- Screw that clamps a hi-hat clutch on its pull rod, turned by a zinc wing on its outer end.
- Distances run outward from the axis of the body's 6.6 mm rod hole. The screw presses the rod against the far side of this hole.
- The rod's near side lies at 3.05 mm for a 6.35 mm rod and at 2.7 mm for a 6 mm rod. The tip must press on both.
- The body's M6 thread runs from 3.3 to 13.7 mm, where its outer face lies.
- The wing's hub, 13 mm across, covers 18 to 40 mm with the thicker rod. It must not slip on the stud.
- Hand torque: normally 1.5 N·m, at worst 3 N·m.
- The stud is handled with sweaty fingers.
- Yearly need: 6,000.

At 3 N·m an M6 screw pushes with about 3/(0.2 × 0.006) = 2,500 N, so the stud is steel: 23MnB4, cold-headed, rolled, hardened to class 8.8 and chromed.

The thread is 11.1 mm long from the tip. With the thinner rod it still ends just outside the body, so the whole tapped length is used. A 4.7 mm neck, 0.8 mm long, separates thread and shank. It carries the full hand torque: 16 × 3,000/(π × 4.7³) = 147 MPa in shear, which this steel bears easily.

Beyond a short cone the shank is 7.7 mm across, and it ends 32.5 mm from the tip. That puts 17.6 mm inside the hub, where a rolled knurl stops the zinc from slipping. The cone starts 0.9 mm outside the body with a 6 mm rod, so the tip always seats first.

The part in CadQuery (millimetres):

```python
"""Wing stud. Its tip is at z = 0."""

import cadquery as cq

M4, M5, M6 = 4, 5, 6
PITCH = {M4: 0.7, M5: 0.8, M6: 1}
ALLOWANCE = 0.09  # the pitch diameters of male threads are made this much under size, and are class 2A or 6g once plated
STUD_THREAD, NECK_D, NECK_L, STUD_D = 11.1, 4.7, 0.8, 7.7
STUD_L = 32.5  # knurled inside the wing


def turned(*points):
    """A revolve about z from its (radius, z) corners."""
    return cq.Workplane("XZ").polyline(points).close().revolve(360, (0, 0, 0), (0, 1, 0))


def blank_d(d):
    """The shank on which a thread is rolled."""
    return d - 0.65 * PITCH[d] - ALLOWANCE


neck = STUD_THREAD + NECK_L

result = turned((0, 0), (M6 / 2 - 0.8, 0), (M6 / 2, 0.8), (M6 / 2, STUD_THREAD), (NECK_D / 2, STUD_THREAD), (NECK_D / 2, neck),
                (blank_d(M6) / 2, neck), (STUD_D / 2, neck + 0.8), (STUD_D / 2, STUD_L), (0, STUD_L))
```
